- Carries one motor of a six-rotor drone, and passes the landing load from a leg to the hub.
- Distances count from the aircraft's axis, along the arm.
- Hub: two flat plates, 10 mm apart, with M3 bolts at 40 and 74 mm. Wires need the space inside 30 mm.
- Leg: M3 bolts at 263 and 305 mm. Its foot stands at 422 mm and pushes up with 44 N in the worst landing.
- Motor: axis at 350 mm, flat base on top, two M3 threads 25 mm apart along the arm, screwed from below.
- Three 1.8 mm motor wires come down through the motor's base and must reach the hub protected. Nylon sleeves of 3.5 mm cover the bolts, and rubber edge strip, 0.4 mm thick, lines the opening where the wires enter.
- Outdoors, with dust and vibration.
- 1,000 a year, also sold as a spare.

A 10 × 10 × 1 mm square tube in 6061-T6 fills the gap between the hub plates, gives the motor a flat seat and hides the wires. It is sawn to 341 mm, drilled, slotted and anodised, with no welding or clamps.

The worst section is at the 74 mm bolt. The moment there is 44 × (422 − 74) = 15.3 N m. With the 3.5 mm holes taken out, the modulus is 70 mm³, so the stress is about 219 MPa against a yield near 240 MPa. That holds, with little to spare.

The hub and leg holes are 3.5 mm to take the nylon sleeves. The motor screws pass 3.3 mm holes in the top wall; 6 mm holes below them let the heads and key in. The wires enter through a 15 × 7 mm slot in the lower wall at 324 mm. That is outboard of the leg, so the foot's push doesn't pass through the slotted section. The slot's bare edge would chafe through the wires' insulation, so the edge strip must be in before they are drawn through, on a spare too. It leaves 7 − 2 × 0.4 = 6.2 mm of width, and the three wires side by side take 5.4 mm. The tube's inner mouth is chamfered 0.3 mm where the wires leave.

CAD program (CadQuery, mm):

```python
"""Arm. x counts from the aircraft's axis."""

import cadquery as cq

M3_CLEAR = 3.3
ROTOR_R = 350
TUBE = 10
TUBE_WALL = 1
ARM_FROM, ARM_TO = 30, 371
HUB_BOLTS = (40, 74)
WIRE_SLOT_R = 324
WIRE_SLOT_L = 15
WIRE_SLOT_W = 7
MOUTH_BREAK = 0.3  # chamfer inside the arm's inner end, where the motor's wires leave it
ACCESS_D = 6  # lets an M3 head and its key through
GUARD_D = 3.5
LEG_BOLTS = (263, 305)
MOUNT_LONG = 25

motor_screws = [(ROTOR_R + side * MOUNT_LONG / 2, 0) for side in (-1, 1)]
mouth = cq.selectors.BoxSelector(
    (ARM_FROM - 1, -TUBE / 2 + TUBE_WALL / 2, -TUBE / 2 + TUBE_WALL / 2),
    (ARM_FROM + 1, TUBE / 2 - TUBE_WALL / 2, TUBE / 2 - TUBE_WALL / 2),
)
arm = (
    cq.Workplane("YZ")
    .workplane(offset=ARM_FROM)
    .rect(TUBE, TUBE)
    .rect(TUBE - 2 * TUBE_WALL, TUBE - 2 * TUBE_WALL)
    .extrude(ARM_TO - ARM_FROM)
    .faces("<X")
    .edges(mouth)
    .chamfer(MOUTH_BREAK)
)
arm = (
    arm.copyWorkplane(cq.Workplane("XY", origin=(0, 0, TUBE / 2)))
    .pushPoints([(r, 0) for r in HUB_BOLTS + LEG_BOLTS])
    .hole(GUARD_D)
    .pushPoints(motor_screws)
    .hole(M3_CLEAR)
)
arm = (  # in the lower wall only
    arm.copyWorkplane(cq.Workplane("XY"))
    .pushPoints(motor_screws)
    .circle(ACCESS_D / 2)
    .cutBlind(-TUBE)
    .pushPoints([(WIRE_SLOT_R, 0)])
    .slot2D(WIRE_SLOT_L, WIRE_SLOT_W)
    .cutBlind(-TUBE)
)

result = arm
```
